This is the upright at the front corner of a wire-running robot's side frame. It joins a top rail and a bottom rail, both 20 mm square with 45 degree ends, and the frame is 185 mm high outside.

Heights are from the frame's underside. M5 bolts cross the post from the outer side at 32 and 90 mm, for a wire guide, and at 145 mm, for the latch bracket or the side plate. Each bolt sits in a solid aluminium sleeve, 10 mm in diameter and 20 long, which is welded in.

The latch can pull 200 N along the robot, on a line 95 mm inboard of the post's axis. Assume that this post takes it all. Fair weather, outdoors; 10 a year, one design for left and right.

A pull of 200 N at 95 mm twists the post with 19 N m, so I want a closed section. Square 6063 tube of 20 x 20 x 2 mm sees 19,000 / (2 × 18² × 2) = 15 MPa in shear. It also bends between the rails: 200 N at 145 of 185 mm gives 6.3 N m, or 8 MPa on a section modulus of 787 mm³. Both are low enough for metal softened by welding.

The post is sawn to 185 mm with a 45 degree mitre at each end, both leaning to the same side, to meet the rails flush.

Holes of 10.1 mm pass through both walls at 32, 90 and 145 mm for the sleeves. They lie on the middle line of their walls, close to the neutral axis for a pull along the robot, so they cost little bending strength. They go through both walls, so the same post serves left and right as it is.

The part in OpenSCAD (millimetres):

```openscad
/*
Nose post.

It lies along x, with the frame's underside at x = 0. The mitres lean toward +y, the inside of the frame, and the bolts run along z.
TOP_Z, SILL_Z and the heights in GUIDE_BOLT_ZS and POST_BOLT count from the centre of the robot's wire, 35 mm above that underside.
*/

$fn = 96;

TUBE = 20;
TUBE_WALL = 2;
SLEEVE_HOLE_D = 10.1;
LEVEL_H = 185;
TOP_Z = 150;
SILL_Z = TOP_Z - LEVEL_H;
HALF_TUBE = TUBE / 2;
GUIDE_BOLT_ZS = [-3, 55];
POST_BOLT = [HALF_TUBE, 110];

eps = 0.01;

module mitred_tube(length) {
    inside = TUBE - 2 * TUBE_WALL;
    difference() {
        linear_extrude(height = TUBE, center = true)
            polygon([
                [0, -HALF_TUBE],
                [length, -HALF_TUBE],
                [length - TUBE, HALF_TUBE],
                [TUBE, HALF_TUBE]
            ]);
        translate([-eps, -inside / 2, -inside / 2])
            cube([length + 2 * eps, inside, inside]);
    }
}

// Holes for the sleeves through both walls
module sleeve_holes(bolts) {
    for (x = bolts)
        translate([x, 0, 0])
            cylinder(d = SLEEVE_HOLE_D, h = TUBE + 2 * eps, center = true);
}

difference() {
    mitred_tube(LEVEL_H);
    sleeve_holes([for (z = [each GUIDE_BOLT_ZS, POST_BOLT[1]]) z - SILL_Z]);
}
```
